- Clamps the seal of a vibrating mist disc to a water tank and guides the mist out through the lid above.
- Datum: the tank's upper face, on the mist axis.
- Seal: a soft ring, 19 mm across and 2.6 mm high, to be squeezed to 2.3 mm. It holds a 16 mm disc whose upper face lies at 1.6 mm. Nothing may touch the disc, its piezo ring or the solder joints on top.
- Two thin leads leave the disc toward −14°. Spilt water can stand 1.8 mm deep around the cap.
- Tank: pilots for 2.6 mm screws, 14.5 mm either side of the axis on a line at 7.7°. A kerb behind the cap leaves a radius of 11.9 mm.
- Lid: underside at 7.0 mm, with a 4.8 mm hole on the axis.
- One per robot, 200,000 a year.

The cap must press hard on the seal and nowhere near the disc. Its bore is 19.4 mm, and a step at 2.3 mm height presses the ring only outside 16.4 mm diameter. Inside that, the roof rises to 3.3 mm and more, 1.7 mm above the disc, which leaves room for solder and wires.

From there it narrows to a spout that ends at 6.7 mm, 0.3 under the lid. Its mouth is 3.8 mm, smaller than the lid's 4.8 mm hole, so the mist passes without wetting the edge.

The leads leave through a slot in the roof, 2.5 mm wide at its foot. The slot starts at 2.3 mm, above the deepest spill. The outer radius is 11.2 mm, inside the kerb. A 7 mm wide, 1.5 mm thick flange takes the two screws. The slot opens upward, so a plain two-part mould forms the cap in ABS.

The model, in CadQuery:

```python
"""Mist cap. It presses the holder only outside the disc, and stands clear of the piezo ring and its solder joints.
It is drawn at its place in the robot: the tank's upper face lies at z = 49, and the mist axis at x = 53, y = -80."""

from math import cos, radians, sin
import cadquery as cq

def polar(r, angle, about=(0, 0)):
    return about[0] + r * cos(radians(angle)), about[1] + r * sin(radians(angle))


TOP = 58
WALL = 2
THIN = 1.5
DRAFT = 1
CLEAR = 2.9
MIST = (53, -80)
TANK_ANGLE = 7.7
TANK_TOP = 49
CAP_SCREWS = [polar(14.5, TANK_ANGLE + a, MIST) for a in (0, 180)]
DISC_D = 16
DISC_T = 0.6
HOLDER_D = 19
HOLDER_LIP = 1
HOLDER_SQUEEZE = 0.3
CAP_SEAT = TANK_TOP + 2 * HOLDER_LIP + DISC_T - HOLDER_SQUEEZE
DISC_LEAD_ANGLE = -14


def revolved(profile):
    """A solid about the mist axis from (radius, z) corners."""
    return cq.Workplane("XZ", origin=(*MIST, 0)).polyline(profile).close().revolve(360, (0, 0), (0, 1))


def lead_notch():
    """Lets the disc's leads out through the roof of the mist cap, above any spilt water."""
    roof = cq.Plane(
        origin=(*polar(9, DISC_LEAD_ANGLE, MIST), TOP - WALL),
        xDir=(*polar(1, DISC_LEAD_ANGLE), 0),
        normal=(0, 0, -1),
    )
    return cq.Workplane(roof).rect(8, 3).extrude(TOP - WALL - CAP_SEAT, taper=3)


r, free, top = HOLDER_D / 2 + 0.2, DISC_D / 2 + 0.2, TOP - WALL - 0.3
cap = (
    cq.Workplane("XY", origin=(*MIST, TANK_TOP))
    .slot2D(2 * 14.5 + 7, 7, TANK_ANGLE)
    .extrude(THIN, taper=DRAFT)
    .union(revolved([(0, TANK_TOP), (r + 1.5, TANK_TOP), (r + 1.4, CAP_SEAT + 1.3), (free + 0.6, CAP_SEAT + 2.3), (5.2, CAP_SEAT + 2.6), (3.2, top), (0, top)]))
    .cut(revolved([(0, TANK_TOP), (r, TANK_TOP), (r, CAP_SEAT), (free, CAP_SEAT), (free - 0.2, CAP_SEAT + 1), (4.4, CAP_SEAT + 1.3), (1.9, top), (0, top)]))
    .cut(lead_notch())
    .cut(cq.Workplane("XY", origin=(0, 0, TANK_TOP)).pushPoints(CAP_SCREWS).circle(CLEAR / 2).extrude(THIN))
)

result = cap
```
